The hoist frame of a crane trolley has four upright posts of 150 mm square tube, with 8 mm walls and corners rounded to 16 mm. Each is open at the top. Close them against rain of wash water and wet concrete.

The same piece carries a lifting eye, by which the trolley is hoisted onto its gantry with the bucket hung in it, 3.5 t in all. The eye is a plate 20 thick and 120 long at its foot, parallel to one wall, with its middle 45 mm from the post's centre toward that wall. Assume that only two of the four eyes carry: 17 kN each, straight up. Yearly need: 48.

Seventeen kilonewtons pull on this cap 45 mm off centre, between walls whose middles are 142 mm apart. As a simple strip it bends with 17 kN × 26 × 116 / 142 mm = 0.36 kNm. Over the eye's 120 mm length, a 10 mm plate has 2000 mm³, which gives 180 MPa. That is half the yield strength of S355, and the welded edges help further.

The cap is 142 mm square, 4 mm inside the tube's faces all round. That leaves a ledge on the tube's end for a fillet weld, which seals the post and carries the lift. The corners are rounded to 12 mm to follow the tube. It is cut by laser, with no hole for water to enter.

The part in CadQuery (millimetres):

```python
"""Post cap."""

import cadquery as cq

CAP_T = 10
FRAME = 150

result = cq.Workplane("XY").box(FRAME - 8, FRAME - 8, CAP_T).edges("|Z").fillet(12)
```
